Clamps a removable centrifuge rotor onto the motor shaft's cone, and must also free it again when the cone sticks. Origin: seat in the hub's well; z up.
- Well: 22 mm across and 31 mm deep, with a 12 mm shaft hole in its seat.
- Shaft thread: M8 × 1.25, ending 10 mm above the seat.
- A retaining ring in the well has its underside at z 28. Its lugs reach in to 7.3 mm radius. The nut stays in the rotor.
- The rotor should be lifted about 2.5 mm before the thread lets go.
- Tightening: 5 N m with a hex key, from above.
- Once tightened, nothing may stand above the well.
- Autoclaved at 121 °C, washed with ethanol. 1,500 a year.

One turned piece of stainless 303 does both jobs; it resists washing and steam and machines easily.

The body is 21.6 mm across, so the well guides it, and 20.5 mm high. That height sets the release. The nut has to climb 10 mm to leave the thread but meets the retaining ring after 7.5 mm. Over the last two turns it pushes against the ring and jacks the rotor 2.5 mm off its cone.

Above the body a 13 mm neck passes inside the ring's lugs and ends at z 29, below the rim of the well. It holds an 8 mm hex socket, 10 mm deep. The M8 thread runs up to the socket at z 19, well past the shaft's tip.

The seat rubs at a mean radius of 8.4 mm, further out than under an ordinary M8 nut, and takes more of the torque. With a friction of 0.15 in thread and seat, the clamp force at 5 N m is about 2.4 kN. On the 253 mm² of seat that is 9.5 MPa.

The part in build123d (millimetres):

```python
"""Rotor nut."""

from build123d import *

CUT = Mode.SUBTRACT
NUT_OUTSIDE = [(6, 29), (6.5, 28.5), (6.5, 20.5), (10.8, 20.5), (10.8, 0)]
NUT_THREAD = 19
NUT_SOCKET = 8


def turned(points, angle=360):
    """A body of revolution about z from (radius, z) corners."""
    with BuildPart() as body:
        with BuildSketch(Plane.XZ):
            Polygon(*points, align=None)
        revolve(axis=Axis.Z, revolution_arc=angle)
    return body.part


top = NUT_OUTSIDE[0][1]
with BuildPart() as nut:
    add(turned([*NUT_OUTSIDE, (4, 0), (4, top)]))
    with BuildSketch(Plane.XY.offset(NUT_THREAD)):
        RegularPolygon(NUT_SOCKET / 2 + 0.05, 6, major_radius=False)
    extrude(amount=top, mode=CUT)

result = nut.part
```
